- Job: catches leaks under a rinse cup and leads them outside the instrument's case.
- Datum: the cup's axis and the deck's upper face; x to the right, y to the rear.
- The cup's foot stands on the tray. The tube joints reach 32 mm forward of the axis.
- Room: walls at x -28.5 and y -96, a column's sheet cover at y +28, and a bar 10 mm above the deck.
- The case's outer wall is at x +31. Beyond it a splash shelf lies 2 mm below deck level, from x +33 to +49.
- A nut 12 mm across its corners stands on the shelf at x +42, y 0. Liquid should leave ahead of it.
- A separate plate closes the tray's left end.
- Acetone and other solvents, in drips; no mechanical load beyond a push of about 95 N on the cup.
- 150 pieces a year.

Drips need a floor, two sides and one way out. The tray is a channel 92 mm wide and 60 mm long with its open end past the case wall. It runs from 72.5 mm ahead of the cup to 19.5 mm behind it, so cup and tube joints all stand over it. The sides are 9 mm high, 1 mm below the bar.

The floor continues as a sloping lip that drops 1.5 mm. It ends about 10 mm outside the wall and 0.5 mm above the shelf, so liquid cannot creep back under the floor onto the case. The lip is 59 mm wide and stops 10.5 mm ahead of the cup's axis, clear of the nut. Behind it, 29 mm of plain edge would let liquid run out beside the nut and creep back under the floor. A strip of the same sheet closes that stretch, 29 mm long and 8 mm high. It stands on the floor's end from the lip to the rear side, level with the sides and no nearer the nut than the floor is, and is welded tight all along. A bead of weld dams the 2 mm between the lip and the front side.

I use 1 mm 304 sheet: solvents do not attack it, and it welds to the end plate and the strip. It is laser-cut and folded, which suits 150 a year without a pressing tool.

The part in build123d (millimetres):

```python
"""Cup tray. The origin is the middle of the floor's left end, on its underside: 26 left of the cup's axis and 26.5 ahead of it."""

import math
from build123d import *

RIGHT = (1, 0, 0)
BACK = (0, 1, 0)
UP = (0, 0, 1)
RELIEF = 1
TRAY_T, TRAY_W, TRAY_H = 1, 92, 9  # every wet joint stands in a tray that runs off outside the case
CUP_TRAY_L = 60
CUP_TRAY_LIP = (5.5, 1.5)
CUP_TRAY_SPOUT = 16


def outline(corners):
    """A sketch through corners (u, v), or (u, v, radius) where the corner is rounded."""
    points, stops = [Vector(c[0], c[1]) for c in corners], []
    for k, corner in enumerate(corners):
        here, radius = points[k], corner[2] if len(corner) > 2 else 0
        back, on = (points[k - 1] - here).normalized(), (points[(k + 1) % len(points)] - here).normalized()
        half = math.radians(back.get_angle(on)) / 2
        run = radius / math.tan(half)
        stops.append((here + back * run, here + (back + on).normalized() * (radius / math.sin(half) - radius), here + on * run) if radius else (here, None, here))
    edges = []
    for (start, middle, end), following in zip(stops, stops[1:] + stops[:1]):
        if middle is not None:
            edges.append(Edge.make_three_point_arc(start, middle, end))
        if (following[0] - end).length > 1e-6:
            edges.append(Edge.make_line(end, following[0]))
    return Face(Wire(edges))


def folded(line, t):
    """The section of a sheet that lies to the left of a line; a third number is a corner's inside radius."""
    points = [Vector(p[0], p[1]) for p in line]
    ways = [(b - a).normalized() for a, b in zip(points, points[1:])]
    near, far = [], []
    for corner, here, before, after in zip(line, points, ways[:1] + ways, ways + ways[-1:]):
        across = Vector(-before.Y - after.Y, before.X + after.X) * (t / (1 + before.dot(after)))
        turn, radius = before.cross(after).Z, corner[2] if len(corner) > 2 else t
        radii = (0, 0) if abs(turn) < 1e-9 else (radius + t, radius) if turn > 0 else (radius, radius + t)
        near.append((here.X, here.Y, radii[0]))
        far.append((here.X + across.X, here.Y + across.Y, radii[1]))
    return outline(near + far[::-1])


def prism(sketch, axis, start, end, mode=Mode.ADD):
    """Extrudes a sketch along x (drawn in y, z), y (in x, z) or z (in x, y)."""
    plane, way = {"x": (Plane.YZ.offset(start), RIGHT), "y": (Plane.XZ.offset(-start), BACK), "z": (Plane.XY.offset(start), UP)}[axis]
    extrude(plane * sketch, amount=end - start, dir=way, mode=mode)


def tray_channel(length, lip, spout=TRAY_W / 2 - 2 * TRAY_T - RELIEF):
    """A channel along x, from the tray end that closes it to a drip lip."""
    half, bend = TRAY_W / 2, length + 2 * TRAY_T
    prism(folded([(-half, TRAY_H), (-half, 0), (half, 0), (half, TRAY_H)], TRAY_T), "x", 0, length)
    prism(folded([(0, 0), (bend, 0), (bend + lip[0], -lip[1])], TRAY_T), "y", 2 * TRAY_T + RELIEF - half, spout)


with BuildPart() as tray:
    tray_channel(CUP_TRAY_L, CUP_TRAY_LIP, CUP_TRAY_SPOUT)
    # a welded strip closes the floor's end behind the lip; a bead of weld dams the 2 mm ahead of it
    inner = TRAY_W / 2 - TRAY_T
    prism(outline([(CUP_TRAY_SPOUT, TRAY_T), (inner, TRAY_T, TRAY_T), (inner, TRAY_H), (CUP_TRAY_SPOUT, TRAY_H)]), "x", CUP_TRAY_L - TRAY_T, CUP_TRAY_L)

result = tray.part
```
